Six of these cover the two outer thirds of a router's vacuum table (360 a year). Each fills a field 680 mm wide and 1,100 mm long, butting against its neighbours. Datum: the field's centre, x across, y along.

- Flanged button-head M6 screws (head 13.6 × 3.9 mm) into the steel frame at x 0 and ±325, y ±535, and at x ±325, y ±190. The clear span between supports is up to 320 mm.
- A T-slot strip, 730 × 26 × 17 mm, runs along y at x 280. Ten M5 screws at 76 mm pitch fix it to the steel below. T-nuts enter at its ends.
- A vacuum port with G1 thread and a 46 × 4 mm flange sits at the centre.

The operator lays 6 mm sealing cord round the work. The surface is renewed by skimming with the router's own cutter, so metal must stay 3 mm down. The load is about 1.2 kPa.

The surface must be airtight and safe to cut with a wood cutter, which rules out MDF (it leaks and swells) and steel. PVC sheet does both and routes cleanly.

At 25 mm there is depth for everything. The strip's pocket is 20 mm deep, which puts the strip 3 mm below the surface and leaves a 5 mm floor. It is 800 mm long, so 35 mm stays free at each end for T-nuts. The port's seat is 12 mm deep: its flange lies 8 mm down and 13 mm of plate remains for the G1 thread.

Grooves 6 mm wide and 5 mm deep at 40 mm pitch make 15 × 25 cells, all on one floor so the cord lies level. In grooves 6 mm deep the 6 mm cord would lie flush, so the work wouldn't squeeze it and it wouldn't seal. At 5 mm the cord stands 1 mm proud, and its 28 mm² still fit in the groove's 30 mm² when pressed flat. The designer of the middle third's plates is asked for the same 5 mm, so that work lying across both seals on both. Skimming makes the grooves shallower, so after each skim the router must cut them back to 5 mm. Cross grooves stop 3.7 mm short of the pocket, so a cord can seal beside it. The plate is 679 × 1,099 mm, which leaves 1 mm joints for warming. Below the 5 mm grooves, 20 mm of PVC sags about 0.1 mm over 320 mm.

The part in build123d (millimetres):

```python
"""Outer table plate."""

from build123d import *

def spaced(pitch, count, middle=0):
    return [middle + pitch * (k - (count - 1) / 2) for k in range(count)]


def grid(xs, ys):
    return [(x, y) for x in xs for y in ys]


CLEAR = {5: 5.5, 6: 6.6, 8: 9, 10: 11, 16: 17.5}  # ISO 273, medium
TABLE_T = 25
PLATE_L = 1100
OUTER_W = 680
BUTT_GAP = 1
TABLE_SINK = (14.5, 7)
CELL = 40
GROOVE = 6
GROOVE_DEEP = 5  # the 6 mm cord stands 1 proud, so that the work squeezes it
CELLS_ALONG = 25
OUTER_CELLS = 15
PORT_SEAT = 52
PORT_DEEP = 12
OUTER_SLOTS = [CELL * (OUTER_CELLS - 1) / 2]
STRIP_HOLES = spaced(76, 10)
POCKET_L, POCKET_W, POCKET_DEEP, POCKET_R = 800, 26.6, 20, 6.5  # all metal lies 3 deep, so that the spindle can skim the working area flat
CROSS_YS, SCREW_EDGE = spaced(380, 2), 15  # cross members under each zone
G1_D = 33.249


def plate_screws(width):
    sides = spaced(width - 2 * SCREW_EDGE, 2)
    return grid(sides + [0], spaced(PLATE_L - 2 * SCREW_EDGE, 2)) + grid(sides, CROSS_YS)


LOW, HIGH = (Align.CENTER, Align.CENTER, Align.MIN), (Align.CENTER, Align.CENTER, Align.MAX)


def level(z):
    return Plane.XY.offset(z)


def holes(points, z, d, depth):
    """Holes down from the height z."""
    with Locations(*[(x, y, z) for x, y in points]):
        Cylinder(d / 2, depth, align=HIGH, mode=Mode.SUBTRACT)


def table_grooves(cells, slots):
    """A zone's grooves along and across the bed, as pairs of ends. Those across stop short of the T-slot pockets."""
    xs, ys = spaced(CELL, cells + 1), spaced(CELL, CELLS_ALONG + 1)
    left, right = xs[0] + CELL * (min(slots) < 0), xs[-1] - CELL
    across = [((left, y), (right, y)) if abs(y) < POCKET_L / 2 + GROOVE else ((xs[0], y), (xs[-1], y)) for y in ys]
    return [((x, ys[0]), (x, ys[-1])) for x in xs], across


width = OUTER_W
cells = OUTER_CELLS
slots = OUTER_SLOTS

with BuildPart() as plate:
    Box(width - BUTT_GAP, PLATE_L - BUTT_GAP, TABLE_T, align=LOW)
    holes(plate_screws(width), TABLE_T, CLEAR[6], TABLE_T)
    holes(plate_screws(width), TABLE_T, *TABLE_SINK)
    with BuildSketch(level(TABLE_T)):
        with Locations(*grid(slots, [0])):
            RectangleRounded(POCKET_W, POCKET_L, POCKET_R)
    extrude(amount=-POCKET_DEEP, mode=Mode.SUBTRACT)
    holes(grid(slots, STRIP_HOLES), TABLE_T, CLEAR[5], TABLE_T)
    holes([(0, 0)], TABLE_T, G1_D, TABLE_T)
    holes([(0, 0)], TABLE_T, PORT_SEAT, PORT_DEEP)
    for grooves in table_grooves(cells, slots):  # one floor, on which the sealing cord lies all round
        with BuildSketch(level(TABLE_T)):
            for a, b in grooves:
                SlotCenterPoint(((a[0] + b[0]) / 2, (a[1] + b[1]) / 2), b, GROOVE)
        extrude(amount=-GROOVE_DEEP, mode=Mode.SUBTRACT)

result = plate.part
```
